A small motor drives the roller of a household robot vacuum through a gear stage. Design the pinion on its shaft.

1. Shaft: 2.3 mm, with a flat 0.4 mm deep that begins 2.2 mm from the motor's face. The shaft ends at 12 mm. The motor's boss, 10 mm across, stands 2 mm proud of its face.
2. Mating wheel: acetal, 48 teeth, module 0.6, 20° pressure angle, profile shift -0.3. It lies 2.4 to 5.9 mm from the motor's face, on a centre 18 mm away.
3. Ratio 4:1.
4. 9,500 rpm, always in the same direction; 0.021 N m when the roller jams.
5. A fixed hollow post, 6 mm across, begins 6.7 mm from the motor's face. The shaft runs on into its 3.4 mm bore.
6. It should run quietly, in grease, and 60,000 are needed a year.

A ratio of 4:1 against 48 teeth means 12 teeth. With a 20° pressure angle, fewer than 17 teeth are undercut unless the profile is shifted by (17 - 12)/17 = 0.29. I use +0.3, which also cancels the wheel's -0.3 and keeps the centres at 18 mm.

PA6 runs quietly against acetal, and moulding gives finished teeth in one shot. The jam torque puts 21 N mm / 3.6 mm = 6 N on a tooth. Over 3.5 mm of contact, with a form factor of 0.3, that is about 9 MPa.

The pinion is 4 mm wide, so it overlaps the wheel on both sides and ends 0.5 mm before the post. Its D-shaped bore is 0.06 mm under the shaft's size: the flat carries the torque and the press fit stops it sliding. Almost 2 mm of nylon remains between bore and tooth root. A chamfer at the bore's mouth starts it on the shaft. The pinion belongs 2.2 mm from the motor's face, 0.2 mm clear of the boss, but nothing on it sets that gap: the chamfer lets it slide up to 0.35 mm past the end of the flat, so pressed home it would rub on the boss. Leaving the chamfer off the flat wouldn't cure that: the step at the flat's end is only 0.5 mm² in area, so at 60 MPa the nylon on it would begin to yield under 30 N, less than the press fit itself takes. I therefore have the pinion pressed on against a forked gauge, 0.2 mm thick, which lies on the boss astride the shaft and is then drawn out sideways. Pressing also pushes the shaft in to the end of its play, so in use the gap can only grow.

The part in CadQuery (millimetres):

```python
"""Roller pinion. z = 0 is its end toward the motor, 2.2 mm from the motor's face, where a 0.2 mm gauge on the boss sets it; z runs away from the motor."""

import math
import cadquery as cq

LEAD_IN = 0.35  # chamfer at the mouth of a bore
PINION_GRIP = 0.06
WHEEL_M = 0.6
PINION_Z = 12
SHIFT, BACKLASH = 0.3, 0.1  # in modules
MOTOR_385 = (27.7, 37.8, 10, 2, 2.3, 12, 16, 2.5, 3, 5)
SHAFT_FLAT = 0.4
IDLER_W = 3.5


def polar(r, angle):
    return r * math.cos(math.radians(angle)), r * math.sin(math.radians(angle))


def spur(module, teeth):
    """Involute teeth, 20 degrees; pinions are shifted out."""
    angle = math.radians(20)
    base, tip, root = module * teeth / 2 * math.cos(angle), module * (teeth / 2 + 1 + SHIFT), module * (teeth / 2 - 1.25 + SHIFT)
    middle = (base + tip) / 2

    def half(r):
        roll = math.acos(min(base / r, 1))
        return math.degrees((math.pi / 2 + 2 * SHIFT * math.tan(angle) - BACKLASH) / teeth + math.tan(angle) - angle - math.tan(roll) + roll)

    outline = cq.Workplane("XY").moveTo(*polar(root, -half(base)))
    for k in range(teeth):
        here = 360 * k / teeth
        if k > 0:
            outline = outline.lineTo(*polar(root, here - half(base)))
        outline = (
            outline.lineTo(*polar(base, here - half(base)))
            .threePointArc(polar(middle, here - half(middle)), polar(tip, here - half(tip)))
            .lineTo(*polar(tip, here + half(tip)))
            .threePointArc(polar(middle, here + half(middle)), polar(base, here + half(base)))
            .lineTo(*polar(root, here + half(base)))
        )
    return outline.close()


module = WHEEL_M
width = IDLER_W + 0.5
shaft = MOTOR_385[4]

bore_r = (shaft - PINION_GRIP) / 2
flat_x = bore_r - SHAFT_FLAT
flat_y = math.sqrt(bore_r**2 - flat_x**2)

bore = (
    cq.Workplane("XY")
    .moveTo(flat_x, -flat_y)
    .lineTo(flat_x, flat_y)
    .threePointArc((-bore_r, 0), (flat_x, -flat_y))
    .close()
    .extrude(width)
)
lead_in = cq.Workplane(obj=cq.Solid.makeCone(shaft / 2 + LEAD_IN, shaft / 2 - LEAD_IN, 2 * LEAD_IN))

gear = spur(module, PINION_Z).extrude(width).cut(bore).cut(lead_in)

result = gear
```
